This wheel winds the line that pulls a dancing figure down its post by 40 mm, with 10 N at the figure; its motor stalls at 1.5 N m and should turn less than 150 degrees. Heights are from the wheel's underside: a 7 mm square shaft end with a 2.2 mm pilot hole rises to 5, the line leaves level at 8.2, and a bridge with its underside at 19 and its legs 22.5 from the axis holds a 6 mm bore bearing from 22.2 to 25.2. The line's slack is taken up on a separate 24-tooth spool, 12.5 across and 2.9 high, on an M3 bolt, and the plate below has twelve 2.1 mm holes at 9.8 radius for a pin that must lock the wheel at any 15 degrees; 20 are made a year.

With the line at 16.6 mm radius, 40 mm of travel takes 138 degrees, inside the limit. The groove, a toothed notch for the spool and a hexagon pocket for its bolt would need many milling set-ups, so I print the wheel in PA12. The square hole is then broached to 6.94, which grips the shaft by 0.06.

At motor stall the line pulls 1500 / 16.6 = 90 N, which would tilt a wheel held only from below. A 9.4 mm stub therefore rises to 18.4, just under the bridge, and takes a pressed 6 mm steel pin that runs in the upper bearing. The pin goes in above the screw that holds the wheel to its shaft.

The spool sits near the rim, and the boss under it reaches 21.4 mm from the axis, 1.1 clear of the bridge's legs. Against the plate's 30-degree spacing, two locking holes 45 degrees apart would line up every 15 degrees. But the pin goes in from above, and the bridge covers eight of the plate's twelve holes, wholly or in part, so with two holes the pin would lock the wheel at only 2 x 4 = 8 of the 24 angles. The wheel therefore has six, at 37.5, 82.5, 157.5, 202.5, 277.5 and 322.5 degrees from the spool. The four open plate holes are two neighbours and the two opposite them; against these, each of the 6 x 4 = 24 pairs lines up at an angle of its own, one every 15 degrees. The holes nearest the spool leave 1.1 mm of wall to its notch, and a 2 mm pin passes the bridge's edge by 0.5.

The part in CadQuery (millimetres):

```python
"""Lift pulley."""

import math
import cadquery as cq

FITS = {"thick line": (0.88, 0.9), "press 6": (5.95, 5.97)}
LEAD_IN = 0.3
M3_CLEAR = 3.4
KNOT_POCKET = 2
GROOVE_DEPTH = 0.8
KNOT_WEB = 0.9
TUBE_Z = 135
PULLEY_Z = 126.8
PULLEY_H = 13.2
LARGE_PULLEY_R = 17.5
PULLEY_GROOVE_DEPTH = 1.2
KNOB_INSET = 3.6
KNOB_D = 12.5
SPOOL_Z = 10.2
SPOOL_TEETH = 24
SPOOL_TOOTH_H = 0.7
PRINTED_PLAY = 0.15
PULLEY_SCREW_Z = 8.5
KNOB_BOLT_Z = 4.8
PULLEY_KNOT_ANGLE = -70
ZERO_HOLE_D = 2.1
ZERO_HOLE_R = 9.8
ZERO_ANGLES = (37.5, 82.5, 157.5, 202.5, 277.5, 322.5)  # one meets a plate hole clear of the bridge every 15 degrees
PULLEY_SQUARE_H = 5
PULLEY_SQUARE = 6.92
BRIDGE_Z = (145.8, 152.5)


def polar(radius, angle):
    return radius * math.cos(math.radians(angle)), radius * math.sin(math.radians(angle))


def level(z, x=0, y=0):
    """A horizontal workplane with its origin at a point."""
    return cq.Workplane("XY", origin=(x, y, z))


def spool_teeth(play=0):
    """The outline of a tension spool's rim."""
    return [polar(KNOB_D / 2 + play - SPOOL_TOOTH_H * (corner % 2), 180 * corner / SPOOL_TEETH) for corner in range(2 * SPOOL_TEETH)]


radius = LARGE_PULLEY_R
groove, floor, knob_x = TUBE_Z - PULLEY_Z, radius - PULLEY_GROOVE_DEPTH, radius - KNOB_INSET

# corners (radius, level) or (radius, level, fillet)
outline = [
    (0, 0), (7, 0), (7, 0.8), (radius, 0.8, 0.8), (radius, 4.2, 1), (radius - 2, 4.2), (radius - 2, 5.2), (radius, 5.8, 0.5),
    (radius, groove - 1), (floor, groove - 0.4), (floor, groove + 0.4), (radius, groove + 1), (radius, PULLEY_H, 1.2),
    (radius - 3, PULLEY_H), (radius - 4, PULLEY_H - 0.8), (5.5, PULLEY_H - 0.8), (4.7, PULLEY_H), (0, PULLEY_H),
]
profile = cq.Sketch().polygon([corner[:2] for corner in outline + outline[:1]])
for u, v, *round_off in outline:
    if round_off:
        profile = profile.reset().vertices(cq.selectors.NearestToPointSelector((u, v, 0))).fillet(round_off[0])
profile = profile.reset()

body = cq.Workplane("XZ").placeSketch(profile).revolve(360, (0, 0, 0), (0, 1, 0))
body = body.union(level(1.2, knob_x + 1).circle(13 / 2).extrude(5).faces(">Z").edges().fillet(1))

# ribs across the dished top
for x, y in ((radius - 2, 0.9), (0.9, radius - 2)):
    body = body.union(level(PULLEY_H - 1).rect(2 * x, 2 * y).extrude(1))

body = body.cut(level(SPOOL_Z, knob_x).polyline(spool_teeth(PRINTED_PLAY)).close().extrude(PULLEY_H - SPOOL_Z))
body = body.cut(level(0, knob_x).circle((M3_CLEAR - 0.2) / 2).extrude(SPOOL_Z))
hexagon = [polar(3.35, 30 + 60 * corner) for corner in range(6)]
body = body.cut(level(0, knob_x).polyline(hexagon).close().extrude(KNOB_BOLT_Z))  # for the bolt's hexagon head
body = body.cut(
    level(groove, floor + 0.1).box(radius - floor - 0.1, 1.6, SPOOL_Z - groove, centered=(False, True, False))
)  # a line rises to the spool

# A line goes down through its groove's floor; its knot lies in a pocket behind that, which is open at the drum's free face.
pocket_r = floor - KNOT_WEB - KNOT_POCKET / 2
pocket = polar(pocket_r, PULLEY_KNOT_ANGLE)
body = body.cut(level(groove - 1.5, *pocket).circle(KNOT_POCKET / 2).extrude(PULLEY_H - groove + 1.5))
line_plane = cq.Plane(origin=(*pocket, groove), xDir=(0, 0, 1), normal=(*polar(1, PULLEY_KNOT_ANGLE), 0))
body = body.cut(cq.Workplane(line_plane).circle(FITS["thick line"][0] / 2).extrude(floor + GROOVE_DEPTH - pocket_r))

body = body.cut(
    level(0).pushPoints([polar(ZERO_HOLE_R, angle) for angle in ZERO_ANGLES]).circle(ZERO_HOLE_D / 2).extrude(PULLEY_H)
)
body = body.cut(level(0).rect(PULLEY_SQUARE, PULLEY_SQUARE).extrude(PULLEY_SQUARE_H))
body = body.faces("<Z").edges("%LINE").chamfer(LEAD_IN)
body = body.cut(level(0).circle((M3_CLEAR - 0.2) / 2).extrude(PULLEY_H))

# for the bridge's pin, which goes in over the screw
top = BRIDGE_Z[0] - PULLEY_Z - 0.6
body = body.union(level(PULLEY_H).circle(9.4 / 2).extrude(top - PULLEY_H).faces(">Z").edges().fillet(0.3))
pin_r = FITS["press 6"][0] / 2
pin_seat = (
    cq.Workplane("XZ")
    .polyline([(0, top), (pin_r + LEAD_IN, top), (pin_r, top - LEAD_IN), (pin_r, PULLEY_SCREW_Z), (0, PULLEY_SCREW_Z)])
    .close()
    .revolve(360, (0, 0, 0), (0, 1, 0))
)
result = body.cut(pin_seat)
```
